This plate carries the steered drive unit of a 1,000 kg driverless stacker. 400 a year.

Datum: the steering axis, x toward the forks, underside of the plate.
- Slewing bearing below: outer ring 240 mm, its top 3 mm above the datum, six M8 on 220 mm. The 190 mm inner ring turns, and its screws are reached from above.
- Steering gear motor on top at y = 153: pilot 62 mm, four M6 on 100 mm. Its pinion meshes with a ring on the bearing, so that distance matters.
- Two M12 chain anchors at x = 112, y = ±126, each pulling up 5.5 kN.
- Grommets: 28 mm at (-30, -153); 22 mm at (-130, 80) and (-68, ±336).
- A guard and an oil block on the rear edge, x = 135: M6 at y = ±80 and ±35.
- Behind, to be kept clear of: the sliding inner mast, from x = 100 rearward between y = ±256 and ±350, and two 55 mm rams at (155, ±196).

It is welded to webs below, a bulkhead above and the mast uprights behind. A sheet skirt wraps round it and is screwed to each side edge: M5 at (45, ±409), 10 mm above the datum.

Two seats must be true to each other after a lot of welding. That decides how the plate is made: S355, 20 mm thick, laser-cut and drilled loose, with the bearing's seat and the motor's bore only roughed. Both are finished in the welded chassis in one set-up, which makes the seat flat and fixes the gears' 153 mm centre distance.

The seat is 240.2 mm across and 3 mm deep, leaving 17 mm of plate above the ring. The 196 mm opening clears the turning inner ring and lets a key reach its screws. The motor's bore is 62.1 mm.

Twenty millimetres also leaves 7 mm of steel either side of the M6 threads in the rear edge. The front outline runs 7 mm inside the skirt; a pad on each side reaches out to it and takes its screw. One extra 6.6 mm hole holds the plate down for milling.

The part in FreeCAD (millimetres):

```python
"""Drive plate. Here x is measured from the truck's nose, so the steering axis is at x = 190; z = 0 is the underside."""

import math
import FreeCAD as App
import Part
from FreeCAD import Vector

STEER_X = 190
SIDES = (-1, 1)
COVER_X = 30
SEAM_X = 262
FRONT_R, FRONT_TURN, BLEND, CORNER_R, SIDE_TURN = 1100, 16, 6, 135, 87
SEAM_GAP = 0.5
COVER_T = 4
COVER_SCREW_X = 235
SKIRT_T = 1.5
SKIRT_SCREW_Z = (305, 400)
INNER_WEB_X = (120, 310)
PLATE_Z, PLATE_T, PLATE_REAR, PLATE_BORE = 295, 20, 325, 196
BULKHEAD_HALF = 406
WHEEL_GUARD_SCREWS = (-80, 80)
MODULE = 3
RING_TEETH = 84
PINION_TEETH = 18
PINION_Y = MODULE * (RING_TEETH + PINION_TEETH) / 2
SLEW_D = 240
SLEW_SEAT = 3
SLEW_OUTER_PCD = 220
GEARHEAD_PCD = 100
GEARHEAD_PILOT = 62
MAST_FRONT, CHANNEL_H = 290, 47
TRACK, CHANNEL_T = 80, 15
CHANNEL_W = TRACK + 2 * CHANNEL_T
MAST_X = MAST_FRONT + CHANNEL_W / 2
OUTER_Y = 400
RAM_Y = 196
TEE_SCREWS = (-35, 35)
CHAIN_Y = 126
CHAIN_D = 12
TREAD_D = 74
CHAIN_R = (TREAD_D + CHAIN_D) / 2
PACK_PORT_X = 160
HOSE_Y = -153
SCANNER_WAY = (122, 336)
BUMPER_WAY = (60, 80)
HOSE_HOLE = 28
LEAD_HOLE = 22
PITCH = {3: 0.5, 4: 0.7, 5: 0.8, 6: 1, 8: 1.25, 10: 1.5, 12: 1.75, 16: 2}
CLEAR = {3: 3.4, 4: 4.5, 5: 5.5, 6: 6.6, 8: 9, 10: 11, 12: 13.5, 16: 17.5}
X = Vector(1, 0, 0)
Z = Vector(0, 0, 1)


def sin(angle):
    return math.sin(math.radians(angle))


def cos(angle):
    return math.cos(math.radians(angle))


def tan(angle):
    return math.tan(math.radians(angle))


def across_v(half):
    """The half outline and its mirror image in the first axis."""
    return [*half, *[(u, -v) for u, v in half[::-1]]]


def circle_of(pcd, count, start=0):
    return [(pcd / 2 * cos(start + 360 * k / count), pcd / 2 * sin(start + 360 * k / count)) for k in range(count)]


def prism(points, thickness):
    corners = [Vector(u, v, 0) for u, v in points]
    return Part.Face(Part.makePolygon([*corners, corners[0]])).extrude(Z * thickness)


def rod(at, along, d, length):
    return Part.makeCylinder(d / 2, length, Vector(at), along)


def passing(at, along, screw, depth):
    return rod(at, along, CLEAR[screw], depth)


def tapped(at, along, screw, length, blind=False):
    hole = rod(at, along, screw, length)
    if blind:
        pitch = PITCH[screw]
        r = (screw - pitch) / 2
        depth = length + 3 * pitch
        tip = Part.makeCone(r, 0, r / tan(59), Vector(at) + along * depth, along)
        hole = hole.fuse([rod(at, along, 2 * r, depth), tip])
    return hole


FRONT_RUN = FRONT_R * math.radians(FRONT_TURN)
SIDE_RUN = FRONT_RUN + BLEND + CORNER_R * math.radians(SIDE_TURN - FRONT_TURN)


def skin(run, inset=0):
    """The point that lies that far round the body from the middle of the nose, and inset from its face."""
    x, y, a, left = COVER_X, 0, 0, abs(run)
    for length, radius in ((FRONT_RUN, FRONT_R), (BLEND, 0), (SIDE_RUN - FRONT_RUN - BLEND, CORNER_R), (math.inf, 0)):
        step = min(left, length)
        b = a + (step / radius if radius else 0)
        x += radius * (math.cos(a) - math.cos(b)) if radius else step * math.sin(a)
        y += radius * (math.sin(b) - math.sin(a)) if radius else step * math.cos(a)
        a, left = b, left - step
    return Vector(x + inset * math.cos(a), math.copysign(y - inset * math.sin(a), run), 0)


def inward(run):
    return skin(run, 1) - skin(run)


def side_run(x):
    return SIDE_RUN + (x - skin(SIDE_RUN).x) / sin(SIDE_TURN)


END_RUN, SCREW_RUN = side_run(SEAM_X - SEAM_GAP), side_run(COVER_SCREW_X)


def skin_area(inset):
    def line(start, end):
        return Part.LineSegment(skin(start, inset), skin(end, inset)).toShape()

    def arc(start, middle, end):
        return Part.Arc(skin(start, inset), skin(middle, inset), skin(end, inset)).toShape()

    blend_run = FRONT_RUN + BLEND
    corner_run = (blend_run + SIDE_RUN) / 2
    return Part.Face(Part.Wire([
        line(END_RUN, SIDE_RUN),
        arc(SIDE_RUN, corner_run, blend_run),
        line(blend_run, FRONT_RUN),
        arc(FRONT_RUN, 0, -FRONT_RUN),
        line(-FRONT_RUN, -blend_run),
        arc(-blend_run, -corner_run, -SIDE_RUN),
        line(-SIDE_RUN, -END_RUN),
        line(-END_RUN, END_RUN),
    ]))


SKIRT_INSET = -SKIRT_T - 0.02
SLEW_OUTER_SCREWS = circle_of(SLEW_OUTER_PCD, 6)
SLEW_SEAT_D, GEARHEAD_SEAT_D = SLEW_D + 0.2, GEARHEAD_PILOT + 0.1
GEARHEAD_SCREWS = circle_of(GEARHEAD_PCD, 4, 45)
ANCHOR_X = MAST_X - CHAIN_R
HOLD_DOWN = (290, -100)  # a hole by which the plate is held for milling
DRIVE_PLATE_HOLES = [passing((STEER_X + x, y, PLATE_T), -Z, 8, PLATE_T) for x, y in SLEW_OUTER_SCREWS]
DRIVE_PLATE_HOLES += [tapped((STEER_X + x, PINION_Y + y, PLATE_T), -Z, 6, PLATE_T) for x, y in GEARHEAD_SCREWS]
DRIVE_PLATE_HOLES += [passing((ANCHOR_X, s * CHAIN_Y, PLATE_T), -Z, 12, PLATE_T) for s in SIDES]
DRIVE_PLATE_HOLES += [passing((*HOLD_DOWN, PLATE_T), -Z, 6, PLATE_T)]
DRIVE_PLATE_HOLES += [tapped(skin(s * SCREW_RUN, SKIRT_INSET + SKIRT_T) + Z * (SKIRT_SCREW_Z[0] - PLATE_Z), inward(s * SCREW_RUN), 5, 12, blind=True) for s in SIDES]
DRIVE_PLATE_HOLES += [tapped((PLATE_REAR, y, PLATE_T / 2), -X, 6, 15, blind=True) for y in WHEEL_GUARD_SCREWS + TEE_SCREWS]
LEAD_WAYS = [BUMPER_WAY, *[(SCANNER_WAY[0], s * SCANNER_WAY[1]) for s in SIDES]]
DRIVE_PLATE_WAYS = [((PACK_PORT_X, HOSE_Y), HOSE_HOLE), *[(at, LEAD_HOLE) for at in LEAD_WAYS]]


def make_drive_plate():
    pad = [skin(side_run(x), SKIRT_INSET + SKIRT_T) for x in (COVER_SCREW_X - 20, SEAM_X - 1)]
    rear = [(pad[0].x - 12, pad[0].y - 12), (pad[0].x, pad[0].y), (pad[1].x, pad[1].y), (pad[1].x, BULKHEAD_HALF), (MAST_FRONT, OUTER_Y), (MAST_FRONT, OUTER_Y - CHANNEL_H),
            (MAST_FRONT - 6, OUTER_Y - CHANNEL_H - 3), (MAST_FRONT - 6, RAM_Y + 30), (INNER_WEB_X[1], RAM_Y + 10), (INNER_WEB_X[1], RAM_Y - 30), (PLATE_REAR, CHAIN_Y + 18)]
    part = skin_area(COVER_T + 3).extrude(Z * PLATE_T)
    part = part.fuse(prism(across_v(rear), PLATE_T)).removeSplitter()
    part = part.cut(rod((STEER_X, 0, 0), Z, PLATE_BORE, PLATE_T))
    part = part.cut(rod((STEER_X, 0, 0), Z, SLEW_SEAT_D, SLEW_SEAT))
    part = part.cut(rod((STEER_X, PINION_Y, 0), Z, GEARHEAD_SEAT_D, PLATE_T))
    for at, d in DRIVE_PLATE_WAYS:
        part = part.cut(rod((*at, 0), Z, d, PLATE_T))
    for hole in DRIVE_PLATE_HOLES:
        part = part.cut(hole)
    return part.removeSplitter()


result = make_drive_plate()
Part.show(result)
```
